On a folding quadcopter, each arm turns in a fork on the body. This part closes the fork from above at two corners and steadies the arm. Datum: fold pivot, x outward along the open arm, z 0 at the fork's rim; mm.

- Fork outline at the rim: tangents round R9.05 at (0,0) and R2.8 at (-38,±8.2). The cover overhangs it by 0.2.
- Fork sockets: Ø3.25 at (-10,6.6), floor z -1.6, with a 1.4 x 4 screw from below that projects 3; Ø2.55 at (-17.4,-7.3), deeper than 3.
- The arm's lug, radius 6.4 to 8.1, spans ±38° and reaches z 2.4. It swings 125° toward -y.
- One rotor lifts 0.54 N at x 37, which loads the lug with about 2 N.
- Two Ø0.8 leads run inboard from the pivot at z 1.4.
- The canopy's notch is 3.75 high. Inboard, the part ends on a plane through (-29.8,0) whose normal is 33° from x, toward -y.
- Easily seen; 400,000 a year.

This is a lid that also works as a bearing: the arm's lug must run in it without tipping. ABS, injection moulded with 0.95 mm walls and sprayed red outside, is stiff enough for 2 N.

A ring wall of 6.3 mm radius hangs from the roof inside the lug, and the outer skirt closes round it. The lug runs between the two with 0.1 to 0.2 mm to spare. The ring has a 3.2 mm gap on its inboard side for the leads. A short rib at the open end of the lug's travel shares the load of the open stop.

One screw boss and one peg hold the cover. They stand on opposite sides of the centre line and 7.4 mm apart along it, so the single screw cannot let the cover turn. Both have 0.55 mm gussets to the roof.

Gussets and a ring wall of 1.2 mm, a stop rib of 1.9 mm or a solid 2.4 mm peg would all be thicker than the 0.95 mm roof, and would leave sink marks in its visible top. So the gussets, ring wall and stop rib are 0.55 mm thick, and the peg is a cross of two 0.55 mm blades. The ring wall still bears the lug: 2 N at its lower edge, 1.55 mm below the roof and carried by only 4 mm of its arc, bends it to about 15 MPa, and ABS yields at about 40 MPa. The screw boss is cored to the roof, but its 1.0 mm wall may still show faintly.

The top edge has a 1.5 mm bevel. The inboard end is cut to the given plane, so it finishes under the canopy.

The model, in CadQuery:

```python
"""Stub cover B. Front left and rear right. The origin lies on the fold pivot's axis, 25 below the fork's rim."""

from math import acos, atan2, cos, dist, pi, radians, sin, tan
import cadquery as cq

ROTOR_X = 80
SWEEP = 33  # open arms, from the line straight across the body
ARM_L = 37  # fold pivot to rotor
PIVOT_X = ROTOR_X - ARM_L * cos(radians(SWEEP))
SPLIT = 25  # seam between the black and the red mouldings
WALL = 0.95
RIB_T = 0.55  # what stands on the visible roof; thicker ribs would leave sink marks
DRAFT, RIB_DRAFT = 1, 0.55
SMALL_PILOT = 1.1
STUB_R = 9.25
COVER_TOP_Z = 28.7
COVER_BEVEL = 1.5
COVER_END_X = 24
COVER_ROOF_Z = COVER_TOP_Z - WALL
STUB = [(0, 0, STUB_R), (-38, 8.2, 3), (-38, -8.2, 3)]
COVER_SCREW = (-10, -6.6)
COVER_BOSS_Z = 23.4
COVER_BOSS_D = 3.1
COVER_PEG = (-17.4, 7.3)
COVER_PEG_D = 2.4
JOURNAL_R = 6.3
GUIDE_Z = 26.2
LUG_ANGLE = 38


def belt(circles, z=0, inset=0):
    """The outline of tangents and arcs that runs counter-clockwise round circles (x, y, radius)."""
    circles = [(x, y, r - inset) for x, y, r in circles]
    normals = [atan2(b[1] - a[1], b[0] - a[0]) - acos((a[2] - b[2]) / dist(a[:2], b[:2])) for a, b in zip(circles, circles[1:] + circles[:1])]
    on = lambda c, angle: cq.Vector(c[0] + c[2] * cos(angle), c[1] + c[2] * sin(angle), z)
    edges = []
    for k, c in enumerate(circles):
        start, end = normals[k - 1], normals[k]
        turn = (end - start) % (2 * pi)
        edges += [
            cq.Edge.makeThreePointArc(on(c, start), on(c, start + turn / 2), on(c, end)),
            cq.Edge.makeLine(on(c, end), on(circles[(k + 1) % len(circles)], end)),
        ]
    return cq.Wire.assembleEdges(edges)


def lean(height, draft=DRAFT):
    return abs(height) * tan(radians(draft))


def drafted(circles, z0, z1, inset=0, draft=DRAFT):
    """An extrusion of a belt that narrows from z0 toward z1."""
    wires = [belt(circles, z0, inset), belt(circles, z1, inset + lean(z1 - z0, draft))]
    return cq.Workplane(obj=cq.Solid.makeLoft(wires, True))


def rib(x0, x1, y0, y1, z0, z1, draft=RIB_DRAFT):
    """A block that narrows from z0 toward z1."""
    d = 2 * lean(z1 - z0, draft)
    return (
        cq.Workplane("XY", origin=((x0 + x1) / 2, (y0 + y1) / 2, z0))
        .rect(x1 - x0, y1 - y0)
        .workplane(offset=z1 - z0)
        .rect(x1 - x0 - d, y1 - y0 - d)
        .loft(ruled=True)
    )


def pin(d, z0, z1, at=(0, 0)):
    """A round boss or core pin, d across, from z0 to z1."""
    return cq.Workplane("XY", origin=(*at, z0)).circle(d / 2).extrude(z1 - z0)


def cover_room():
    return drafted(STUB, SPLIT - 1, COVER_ROOF_Z, WALL).faces(">Z").edges().chamfer(COVER_BEVEL - 0.5)


def make_stub_cover_a():
    """Front right and rear left."""
    cover = (
        drafted(STUB, SPLIT, COVER_TOP_Z)
        .faces(">Z")
        .edges()
        .chamfer(COVER_BEVEL)
        .edges()
        .filter(lambda e: e.Center().z > COVER_TOP_Z - COVER_BEVEL - 0.1 and abs(e.startPoint().z - e.endPoint().z) < 0.01)
        .fillet(0.8)
        .cut(cover_room())
    )
    end = cq.Plane(
        origin=((COVER_END_X - PIVOT_X) / cos(radians(SWEEP)), 0, SPLIT),
        normal=(cos(radians(SWEEP)), sin(radians(SWEEP)), -0.02),
    )
    cover = cover.intersect(cq.Workplane(end).rect(200, 200).extrude(100))  # it ends under the canopy

    # the arm's lug runs between this guide and the skirt, so the cover is the fork's upper cheek; the leads leave by the gap
    guide = (
        cq.Workplane("XY", origin=(0, 0, GUIDE_Z))
        .circle(JOURNAL_R)
        .circle(JOURNAL_R - RIB_T)
        .extrude(COVER_ROOF_Z - GUIDE_Z)
        .cut(rib(-STUB_R, 0, -1.6, 1.6, GUIDE_Z, COVER_ROOF_Z, 0))
    )
    stop = rib(JOURNAL_R - 0.4, STUB_R - 0.8, -0.1 - RIB_T, -0.1, COVER_ROOF_Z, GUIDE_Z)
    cover = cover.union(guide)
    cover = cover.union(stop.rotate((0, 0, 0), (0, 0, 1), -LUG_ANGLE))  # shares the load of the open stop

    # screw boss with its gusset
    top, half = COVER_ROOF_Z + 0.4, RIB_T / 2
    x, y = COVER_SCREW
    cover = cover.union(pin(COVER_BOSS_D, top, COVER_BOSS_Z, COVER_SCREW))
    cover = cover.union(rib(x - 3, x + 3, y - half, y + half, top, SPLIT))

    # peg of two crossed blades, one of which widens into its gusset
    x, y = COVER_PEG
    tip = cq.Solid.makeCone(
        COVER_PEG_D / 2, COVER_PEG_D / 2 - lean(1.2, 20), 1.2, cq.Vector(x, y, COVER_BOSS_Z), cq.Vector(0, 0, -1)
    )
    peg = (
        pin(COVER_PEG_D, top, COVER_BOSS_Z, COVER_PEG)
        .union(cq.Workplane(obj=tip))
        .union(rib(x - 3, x + 3, y - 0.6, y + 0.6, top, SPLIT))
    )
    cover = cover.union(peg.intersect(rib(x - 4, x + 4, y - half, y + half, top, COVER_BOSS_Z - 2)))
    cover = cover.union(peg.intersect(rib(x - half, x + half, y - 2, y + 2, top, COVER_BOSS_Z - 2)))

    return cover.cut(pin(SMALL_PILOT, COVER_BOSS_Z, COVER_ROOF_Z, COVER_SCREW))


result = make_stub_cover_a().mirror("XZ")
```
